This is the upper half of a pool skimmer's left hull. Left is as seen from ahead, facing the bow. x is measured left from the centre line, y aft from amidships, z up (mm).

- Lower hull: meets it at z 62, inner wall x 132, flank x 236 (bow) to 224 (stern). Its lip is 1.15 thick, its rebate 2.8 deep. Screws come from below at (190, -187), (152, -108), (184, -30), (152, 40), (173, 128), (152, 145), seats z 90.
- Deck: lies on z 163, screws at (172, -185), (184, -85), (175, 25), (167, 150).
- Leaf basket, 10 N: slides forward on z 157, edge at x 141, home at y 156.
- Electronics box: screws at (152, 165), (152, 198), z 157.3; plugs reach x 150 at y 175 and 194, z 133.
- Sensor: x 137 to 186, y -234 to -207, down to z 124; screws at (154, -197), (178, -199).
- Wheel: 40 across at (223, -246), below z 84.
- Deck cable's 10 mm plug passes near (160, 76).
- Sun, chlorinated water; 20,000 a year.

ASA keeps its strength and colour in the sun, and a shell with this many seats is best injection moulded in one piece. It is open underneath, with 2.5 mm walls and 1° of draft.

The top is a ledge at z 157 inside a rim at z 163. The basket slides on the ledge; an upright guide 0.7 mm off its edge flares at the bow to lead it in, and ends in a stop at y 156.

Six posts hang from the ledge to z 90 and take the hull's screws. They are bored from above, so that they don't sink the surface. The deck's screws go up through wells 8 mm wide.

At the seam a tongue about 1 mm thick reaches 2.5 mm down behind the hull's lip and lines up the two halves.

Notches clear the sensor, the wheel and the box's plugs. A 14 x 28 mm slot passes the deck cable with its plug on. The flank carries a crease and an angular scoop.

CAD program (CadQuery, mm):

```python
"""Left shell. It is drawn as the right one and then mirrored, so that it lies at negative x: the brief's x with its sign changed."""

import math
import cadquery as cq

WALL = 2.5
DRAFT = 1  # degrees on walls
RIB_DRAFT = 0.6  # degrees on ribs, bosses and bores
GAP = 0.3  # between mouldings that do not touch
KEEL_Z = 3
SEAM_Z = 62
LEDGE_Z = 157  # top of the shells inside their rim
RIM_Z = 163
FLANK = [(-260, 236, 235, 74, 0.5, 203, 0.1, 8), (-190, 235, 234, 75, 0.5, 199, 0.1, 7.5), (-120, 234, 231, 84, 1.5, 195, 0.3, 6), (-50, 233, 226, 98, 4, 192, 1, 4.5),
         (20, 232, 220, 108, 5, 188, 2, 4), (90, 231, 213, 113, 5, 183, 3, 3.5), (170, 228, 204, 115, 4, 177, 3.5, 4), (250, 224, 195, 114, 3, 170, 3.5, 4)]
SHOULDER_H = 4
MOUTH_X = 132  # inner wall of a hull at the seam
BOW = [(MOUTH_X, -178), (140, -196), (154, -213), (172, -228), (196, -240), (223, -247), (250, -249)]
BOW_RAKE = 4  # from seam to rim
STERN_AT_SEAM = [(246, 164), (224, 202), (194, 228), (165, 233), (140, 231), (MOUTH_X, 221)]
STERN_AT_RIM = [(192, 146), (174, 190), (160, 208), (150, 213), (139, 214), (MOUTH_X, 207)]
STEM = [(KEEL_Z - 2, 318), (22, 329), (42, 333), (SEAM_Z, 334), (85, 332), (115, 325), (140, 315), (RIM_Z + 2, 300)]  # the bevel on the bow's outer edge: height, reach along the diagonal
SCOOP = [(-40, 170), (-46, 108), (76, 125), (92, 170)]  # corners of its floor, y and z
SCOOP_X, SCOOP_SWEEP, SCOOP_LEAN = 189, 3.5, 20  # its floor at y = 0 and the top edge; degrees in plan and from upright
EYE_Y = -234
SENSOR_X, SENSOR_Z, SENSOR_R, SENSOR_L = (137, 186), 124, 14, 27
WHEEL_AT = (223, -246)
WHEEL_D = 40
ARM_Z = (80, 84)
PILOT_D, CLEAR_D, BOSS_D, HEAD_ROOM = 2.3, 3.3, 6.5, 8
PILOT_L = 8
LAP_H, LAP_LIP = 2.5, 1.15  # the seam's lap: its height, and the thickness of the hull's lip
POSTS, POST_Z, POST_D = [(190, -187), (152, -108), (184, -30), (152, 40), (173, 128), (152, 145)], 90, 8.2
DECK_SCREWS, DECK_SEAT_Z = [(172, -185), (184, -85), (175, 25), (167, 150)], 159.5
SENSOR_SCREWS = [(154, -197), (178, -199)]
CABLE_SLOT = (153, 167, 62, 90)
SLIP = 0.15  # play of the seam's tongue behind the hull's lip, and its step from the wall's inner face
RIM_X = 141
RIM_Y = (-115, 156)
RIM_PLAY = 0.7
WING_SCREWS = [(152, 165), (152, 198)]
WING_PAD = 0.3
PORT_Y = (175, 194)
PORT_Z = 133


def lean(height, degrees=DRAFT):
    return abs(height) * math.tan(math.radians(degrees))


def pins(places, d, root, tip, draft=RIB_DRAFT):
    """Round bosses or holes along z: d across at the tip, and wider at the root by their draft."""
    cone = cq.Solid.makeCone(d / 2 + lean(tip - root, draft), d / 2, abs(tip - root),
                             cq.Vector(0, 0, root), cq.Vector(0, 0, math.copysign(1, tip - root)))
    return cq.Workplane("XY").pushPoints(places).eachpoint(lambda loc: cone.moved(loc))


def pilots(places, mouth, way, length=PILOT_L, d=PILOT_D):
    """Pilot holes for thread-forming screws, with a lead-in."""
    return pins(places, d - 0.1, mouth, mouth + way * length).add(pins(places, d - 0.2, mouth, mouth + way * 0.6, 40))


def drafted(points, root, tip):
    """A flat outline extruded along z from root to tip, narrowing by the draft."""
    slab = cq.Workplane("XY", origin=(0, 0, (root + tip) / 2)).box(800, 800, abs(tip - root))
    return (cq.Workplane("XY", origin=(0, 0, root)).polyline(points).close()
            .extrude(1.1 * (tip - root), taper=DRAFT).intersect(slab))


def arc_middle(a, b, bulge):
    """Middle of an arc that bulges to the right of the way from a to b."""
    length = math.hypot(b[0] - a[0], b[1] - a[1])
    return ((a[0] + b[0]) / 2 + (b[1] - a[1]) / length * bulge, (a[1] + b[1]) / 2 - (b[0] - a[0]) / length * bulge)


def plan_outline(z, stern, inset, rake=0):
    """Inner wall, bow and stern of the right hull at one height, drawn in by inset."""
    def drawn_in(points):
        out = []
        for k, (x, y) in enumerate(points):
            (x0, y0), (x1, y1) = points[max(k - 1, 0)], points[min(k + 1, len(points) - 1)]
            length = math.hypot(x1 - x0, y1 - y0)
            out.append((x + inset, y) if x == MOUTH_X else (x - (y1 - y0) / length * inset, y + (x1 - x0) / length * inset))
        return out
    bow, aft = [(x, y + rake) for x, y in drawn_in(BOW)], drawn_in(stern)
    return (cq.Workplane("XY", origin=(0, 0, z))
            .spline(bow, tangents=[(0, -1), (1, -0.05)])
            .lineTo(260, 0)
            .lineTo(*aft[0])
            .spline(aft[1:], tangents=[(aft[1][0] - aft[0][0], aft[1][1] - aft[0][1]), (0, -1)], includeCurrent=True)
            .close())


def stem_bevel(inset):
    """What the bevel takes off the bow's outer edge."""
    rows = [(SEAM_Z - 2, STEM[3][1]), *STEM[4:]]
    points = [(reach - inset * (1 + 0.2 * abs(z - SEAM_Z) / 100), z) for z, reach in rows]
    return (cq.Workplane(cq.Plane(origin=(-60, -60, 0), xDir=(1, -1, 0), normal=(-1, -1, 0)))
            .spline(points)
            .lineTo(points[-1][0] + 80, points[-1][1])
            .lineTo(points[0][0] + 80, points[0][1])
            .close()
            .extrude(-120 * math.sqrt(2)))


def scoop(inset):
    """The angular recess in the flank: a flat floor, and walls that open outward."""
    def outline(out):
        corners = [(y + (0.9 * out + 0.5 * inset) * math.copysign(1, y), z - (0.25 * out + 0.7 * inset) * (z < SCOOP[0][1])) for y, z in SCOOP]
        return cq.Wire.makePolygon([cq.Vector(SCOOP_X - y * lean(1, SCOOP_SWEEP) + lean(SCOOP[0][1] - z, SCOOP_LEAN) + out - 1.1 * inset, y, z)
                                    for y, z in corners], close=True)
    return cq.Workplane(obj=cq.Solid.makeLoft([outline(0), outline(24)], True))


def shell_body(inset=0.0):
    """The right shell as a solid, or with inset the room inside it."""
    low, high = (SEAM_Z - 0.5, LEDGE_Z - inset) if inset else (SEAM_Z, RIM_Z)
    sections = []
    for y, seam, cx, cz, shoulder, rim, under, over in FLANK:
        a, b = (seam - inset, SEAM_Z - 0.7), (cx - 0.95 * inset, cz - 0.45 * inset)
        c, d = (cx - shoulder - 0.95 * inset, cz + SHOULDER_H - 0.45 * inset), (rim - 0.7 - 1.3 * inset, RIM_Z + 0.7)
        section = (cq.Workplane("XZ", origin=(0, y, 0))
                   .moveTo(*a)
                   .threePointArc(arc_middle(a, b, under), b)
                   .lineTo(*c)
                   .threePointArc(arc_middle(c, d, over), d)
                   .lineTo(100, d[1])
                   .lineTo(100, a[1])
                   .close())
        sections.append(section.val())
    share = (high - SEAM_Z) / (RIM_Z - SEAM_Z)
    stern = [(p[0] + (q[0] - p[0]) * share, p[1] + (q[1] - p[1]) * share) for p, q in zip(STERN_AT_SEAM, STERN_AT_RIM)]
    plan = cq.Solid.makeLoft([plan_outline(low, STERN_AT_SEAM, inset).val(),
                              plan_outline(high, stern, inset + lean(high - SEAM_Z), BOW_RAKE * share).val()], True)
    return (cq.Workplane(obj=cq.Solid.makeLoft(sections))
            .intersect(cq.Workplane(obj=plan))
            .cut(stem_bevel(inset))
            .cut(scoop(inset)))


def seam_lap(inset):
    """The seam's outline, drawn in by inset, as a slab."""
    low = SEAM_Z - LAP_H
    points = [(seam - inset, y) for y, seam, *_ in FLANK]
    flank = (cq.Workplane("XY", origin=(0, 0, low))
             .spline(points)
             .lineTo(100, points[-1][1])
             .lineTo(100, points[0][1])
             .close()
             .extrude(LAP_H))
    bevel = (cq.Workplane("XY").box(80, 200, LAP_H, centered=(False, True, False))
             .translate((STEM[3][1] - inset, 0, low))
             .rotate((0, 0, 0), (0, 0, 1), -45))
    return plan_outline(low, STERN_AT_SEAM, inset).extrude(LAP_H).intersect(flank).cut(bevel)


def sensor_notch():
    """Room for a sensor housing: its sides have draft, its lower inner corner is round."""
    (x0, x1), top, y = SENSOR_X, RIM_Z + 1, EYE_Y + SENSOR_L + GAP
    side = lean(top - SENSOR_Z)
    points = [(x0 - GAP, top), (x0 + side - GAP, SENSOR_Z - GAP), (x1 - side + GAP, SENSOR_Z - GAP), (x1 + GAP, top)]
    face = cq.Face.makeFromWires(cq.Wire.makePolygon([cq.Vector(x, y, z) for x, z in points], close=True))
    corner = cq.Workplane(obj=face).vertices("<Z").vertices("<X").vals()
    return cq.Workplane(obj=cq.Solid.extrudeLinear(face.fillet2D(SENSOR_R + GAP, corner), cq.Vector(0, -50, -0.6)))


def port_notch():
    """Room for the dry box's plugs."""
    low, high = PORT_Z - 9, LEDGE_Z + 1
    width, length, more = 14, PORT_Y[1] - PORT_Y[0] + 16, 2 * lean(high - low, 3)
    return (cq.Workplane("XY", origin=(MOUTH_X + 2, sum(PORT_Y) / 2, low))
            .rect(width, length)
            .workplane(offset=high - low)
            .rect(width + more, length + more)
            .loft(ruled=True))


def wheel_notch():
    return pins([WHEEL_AT], WHEEL_D + 3, SEAM_Z - LAP_H - 1, ARM_Z[1] + GAP, 3)


def plain_shell():
    under, rim = LEDGE_Z - WALL, [(x - 1.8, y) for y, _, _, _, _, x, _, _ in FLANK[1:-1]]
    ledge = [(100, -260), (SENSOR_X[1] + 1, -260), (SENSOR_X[1] + 1, -231), (192, -230), (199, -222), *rim, (174, 182), (170.8, 189), (164.5, 198.5), (157.8, 205.5), (150, 209.5), (100, 211)]
    guide, stop, flare = RIM_X + RIM_PLAY, RIM_Y[1], BOW[0][1]
    shell = shell_body().cut(shell_body(WALL)).cut(drafted(ledge, RIM_Z, LEDGE_Z))
    shell = shell.union(seam_lap(LAP_LIP + SLIP).cut(seam_lap(WALL - SLIP)))  # the tongue of the seam's lap
    shell = shell.union(drafted([(guide, stop), (guide, flare + 10), (guide + 4, flare - 8), (guide + 5.8, flare - 8), (guide + 1.8, flare + 10), (guide + 1.8, stop + WALL),
                                 (MOUTH_X + WALL, stop + WALL), (MOUTH_X + WALL, stop)], LEDGE_Z, RIM_Z))  # the basket's guide, with a flared mouth and an end stop
    clearance = (cq.Workplane("XY", origin=(0, 0, LEDGE_Z)).pushPoints(DECK_SCREWS)
                 .circle(CLEAR_D / 2).extrude(RIM_Z - LEDGE_Z))
    return (shell
            .union(pins(POSTS, POST_D, under + 1, POST_Z).add(pins(DECK_SCREWS, HEAD_ROOM + 4, under + 1, RIM_Z)))
            .union(pins(SENSOR_SCREWS + WING_SCREWS, BOSS_D, under + 1, LEDGE_Z - PILOT_L - 2)
                   .add(pins(WING_SCREWS, BOSS_D - 0.5, under + 1, LEDGE_Z + WING_PAD)))
            .cut(pins(POSTS, POST_D - 3.4, LEDGE_Z + 1, POST_Z + PILOT_L + 2))
            .cut(pilots(POSTS, POST_Z, 1))
            .cut(pins(DECK_SCREWS, HEAD_ROOM, under - 1, DECK_SEAT_Z))
            .cut(clearance)
            .cut(pilots(SENSOR_SCREWS, LEDGE_Z, -1))
            .cut(pilots(WING_SCREWS, LEDGE_Z + WING_PAD, -1, PILOT_L + WING_PAD))
            .cut(sensor_notch())
            .cut(port_notch())
            .cut(wheel_notch()))


x0, x1, y0, y1 = CABLE_SLOT
cable_slot = (cq.Workplane("XY", origin=((x0 + x1) / 2, (y0 + y1) / 2, LEDGE_Z - WALL))
              .box(x1 - x0, y1 - y0, WALL, centered=(True, True, False))
              .edges("|Z").fillet(6))

result = plain_shell().cut(cable_slot).mirror("YZ")
```
